Design the spindle on which a clamp and its load hang and turn by hand, under the tip of a lifting arm.

Heights run up from the clamp's flange face. That flange has a 50 mm bore, free for 5 mm down. A hub lies on it, 23.9 mm thick and 0.1 mm off the face, with a 57 mm bore and, from below, a recess 77 mm in diameter and 11.9 mm deep. Four M12 screws on a 174 mm circle hold the flange to the hub. The hub must hang on the spindle and turn with it.

Above come a lip seal for a 55 mm shaft, at 39 to 47 mm, and two opposed tapered roller bearings of 45 mm bore and 20 mm width. Their outer cone faces are at 51 and 135 mm. An M45 x 1.5 locknut, 18 mm thick, sits on the upper one and sets the preload.

Load: 2.3 kN hanging, and a 200 N push 1.41 m below the flange face. We need 120 a year.

The side push governs: 200 N over 1.46 m is 292 N m at the lower bearing, or 33 MPa in the 45 mm shaft. The hanging 2.3 kN adds little. I turn it in one piece from 42CrMo4, which suits the seats, thread and seal land on one shaft.

At the bottom is a head, 76 mm in diameter and 12 mm thick, on which the hub hangs. The recess is only 11.9 mm deep, so the head stands 0.1 mm proud and the flange bolts clamp it hard. Above it a collar of 57.09 mm is pressed into the 57 mm bore and turns the hub. A 49.8 mm pilot below centres the flange.

The 55 mm seal land ends in the shoulder for the lower cone. Both bearing seats are 44.98 mm, so the upper cone can slide as the locknut sets the preload. Between them the shaft drops to 44 mm, which keeps the finished seats short. The thread runs 4 mm past the nut.

CAD program (build123d, mm):

```python
"""Swivel spindle. z points up, and z = 0 lies 155 mm above the clamp's flange face."""

from math import hypot
from build123d import *

SLIP = 0.2  # play of a pilot in a welded flange, taken off the shaft
CONE_PLAY = 0.02
HUB_FIT = 0.09
PILOT_L = 5
HUB_T = 24
SPINDLE_HEAD_T = 12
SPINDLE_PILOT = 50
COLLAR_STEP = 2
SWIVEL_L = 128
SWIVEL_GAP = 3
SWIVEL_BEARING = (45, 75, 20, 15.5)  # 32009 X
SWIVEL_SEAL = (55, 75, 8)
SWIVEL_NUT = (45, 1.5, 65, 18)
Z_SWIVEL_CUPS = (-84, -40)
SWIVEL_SPINDLE_HEAD = 76
Z_SWIVEL_JOINT = -SWIVEL_L - SWIVEL_GAP - HUB_T


def spindle_shank(bearing, nut, first, last):
    """Two bearing seats with a relief between them and the locknut's thread, from the cone face at first to the end beyond the cone face at last."""
    d, _, width, _ = bearing
    way = 1 if last > first else -1
    seat, inner = d - CONE_PLAY, width + 2
    return [(seat, first), (seat, first + way * inner), (d - 1, first + way * (inner + 2)), (d - 1, last - way * (inner + 2)), (seat, last - way * inner),
            (seat, last - way * 7), (d - 3, last - way * 7), (d - 3, last - way * 2), (d, last - way * 2), (d, last + way * (nut[3] + 4), 2)]


SWIVEL_CONES = (Z_SWIVEL_CUPS[0] - SWIVEL_BEARING[2], Z_SWIVEL_CUPS[1] + SWIVEL_BEARING[2])


def headed_spindle(joint, head, seal, bearing, nut, cones):
    """A spindle that hangs its hub on a head: pilot, head, the collar that is pressed into the hub, seal land and shank."""
    collar = seal[0] + COLLAR_STEP + HUB_FIT
    return ([(SPINDLE_PILOT - SLIP, joint - PILOT_L, 1), (SPINDLE_PILOT - SLIP, joint), (head, joint, 1), (head, joint + SPINDLE_HEAD_T, 1), (collar, joint + SPINDLE_HEAD_T), (collar, joint + HUB_T),
             (seal[0], joint + HUB_T + 3), (seal[0], cones[0], 1)] + spindle_shank(bearing, nut, *cones), None)


SWIVEL_SPINDLE = headed_spindle(Z_SWIVEL_JOINT, SWIVEL_SPINDLE_HEAD, SWIVEL_SEAL, SWIVEL_BEARING, SWIVEL_NUT, SWIVEL_CONES)


def outline(section):
    """The closed half section of a turned piece as (radius, z), chamfers cut."""
    outside, inside = section
    inside = list(inside or [(0, outside[0][1]), (0, outside[-1][1])])
    if inside[-1][1] < outside[-1][1]:
        inside += [(0, inside[-1][1]), (0, outside[-1][1])]
    ring, points = [*outside, *inside[::-1]], []
    for before, (d, z, *edge), after in zip(ring[-1:] + ring, ring, ring[1:] + ring):
        for other in (before, after) if edge else ():
            step = edge[0] / hypot((other[0] - d) / 2, other[1] - z)
            points.append((d / 2 + (other[0] - d) / 2 * step, z + (other[1] - z) * step))
        points += [] if edge else [(d / 2, z)]
    return points


def half_section(section):
    with BuildSketch(Plane.XZ) as sketch:
        with BuildLine():
            Polyline(*outline(section), close=True)
        make_face()
    return sketch.sketch


section = SWIVEL_SPINDLE

with BuildPart() as part:
    revolve(half_section(section))

result = part.part
```
